This is the middle gear of a four-stage reducer that drives a floor robot's wheel. It turns freely on a fixed steel pin, 2 mm across. Heights count from the case floor's thrust pad.

- Driven by a nylon pinion: module 0.6, 12 teeth, 20°, profile shift +0.3, 13.8 mm away, height 0.2 to 4.7 mm. Reduction 34:12.
- Drives a nylon wheel: module 0.7, 36 teeth, shift −0.3, 16.8 mm away, height 4.7 to 8.7 mm. Reduction 3:1.
- Torque at this gear: 0.018 N m in normal running, 0.07 N m at the current limit. Speed about 820 rpm, both ways.
- The thrust pad is 5 mm across, with a sunk ring round it out to 9.4 mm. The cover's inner face is at 9.2 mm.
- Greased once, closed case, quiet running.
- Yearly need: 600,000.

Both neighbours are nylon, so this gear is acetal: the unlike pair runs with less wear and noise. Wheel and pinion are moulded in one piece, which saves a joint that would have to carry the torque.

The wheel has 34 teeth of module 0.6 and is 4 mm wide. The pinion has 12 teeth of module 0.7. At 20° so few teeth would be undercut, and a profile shift of +0.3 prevents that. The wheel is shifted by −0.3 to suit its driver, so both centre distances stay standard.

At the limit the pinion's teeth carry 0.07 / 0.0042 = 17 N. Over 4 mm of face that is about 20 MPa, well within acetal's strength.

The bore is 2.14 mm, for free running on the pin. The wheel's outer face is flat round the bore and runs on the pad; the gate fits over the sunk ring. A 4.2 mm nose beyond the pinion limits the end play to 0.4 mm. Ring-shaped recesses, 1 mm deep in both faces, thin the web to 2 mm against sink and warping.

CAD program (FreeCAD, mm):

```python
"""Second gear. Here z counts from the outer face of the case floor; the thrust pad lies at z = 2.8."""

import math
import FreeCAD as App
import Part
from FreeCAD import Vector

PLAY = 0.2  # running clearance of mouldings
CASE_ROOF = 12
CASE_T = 14.5
GEAR_LOW, GEAR_HIGH, GEAR_FACE = 3, 7.5, 4
GEAR_SHIFT, BACKLASH = 0.3, 0.12
PIN_BORE = 2.14
WHEEL_TRAIN = [(0.5, 14, 30), (0.6, 12, 34), (0.7, 12, 36), (0.7, 12, 40)]  # module, driving teeth, driven teeth: 60.7 to 1


def teeth(module, count, shift, z, phase=0):
    """Outline of an involute spur gear of 20 degrees; a tooth points along x, or a gap if phase is a half."""
    pressure = math.radians(20)
    pitch_r = module * count / 2
    base_r = pitch_r * math.cos(pressure)
    tip_r = pitch_r + module * (1 + shift)
    root_r = pitch_r - module * (1.25 - shift)
    middle_r = (max(base_r, root_r) + tip_r) / 2

    def involute(angle):
        return math.tan(angle) - angle

    def half(r):
        thickness = (math.pi / 2 + 2 * shift * math.tan(pressure) - BACKLASH / 2) / count
        return thickness + involute(pressure) - involute(math.acos(min(base_r / r, 1)))

    def on(r, side, step):
        angle = (phase + step) * 2 * math.pi / count + side * half(r)
        return Vector(r * math.cos(angle), r * math.sin(angle), z)

    edges = []
    for k in range(count):
        edges += [
            Part.Arc(on(root_r, -1, k), on(middle_r, -1, k), on(tip_r, -1, k)).toShape(),
            Part.LineSegment(on(tip_r, -1, k), on(tip_r, 1, k)).toShape(),
            Part.Arc(on(tip_r, 1, k), on(middle_r, 1, k), on(root_r, 1, k)).toShape(),
            Part.LineSegment(on(root_r, 1, k), on(root_r, -1, (k + 1) % count)).toShape(),
        ]
    return Part.Face(Part.Wire(edges))


def cored_wheel(module, count, low, hub_d, phase=0.5):
    """A toothed rim on a web, with a hub."""
    wheel = teeth(module, count, -GEAR_SHIFT, low, phase).extrude(Vector(0, 0, GEAR_FACE))
    ring_d = module * (count - 3.1) - 3.2
    for z in (low, low + GEAR_FACE - 1):
        ring = Part.makeCylinder(ring_d / 2, 1, Vector(0, 0, z)).cut(Part.makeCylinder(hub_d / 2, 1, Vector(0, 0, z)))
        wheel = wheel.cut(ring)
    return wheel


def cluster(driven, driving):
    """The wheel of one stage and the pinion of the next, in one piece on a steel pin."""
    wheel = cored_wheel(driven[0], driven[2], GEAR_LOW, driving[0] * (driving[1] + 2.6) + 0.4)
    pinion = teeth(driving[0], driving[1], GEAR_SHIFT, GEAR_LOW + GEAR_FACE).extrude(Vector(0, 0, GEAR_HIGH - GEAR_LOW))
    post = Part.makeCylinder(4.2 / 2, CASE_ROOF - PLAY - GEAR_HIGH, Vector(0, 0, GEAR_HIGH))
    bore = Part.makeCylinder(PIN_BORE / 2, CASE_T)
    return wheel.fuse(pinion).fuse(post).cut(bore).removeSplitter()


result = cluster(*WHEEL_TRAIN[1:3])
Part.show(result)
```
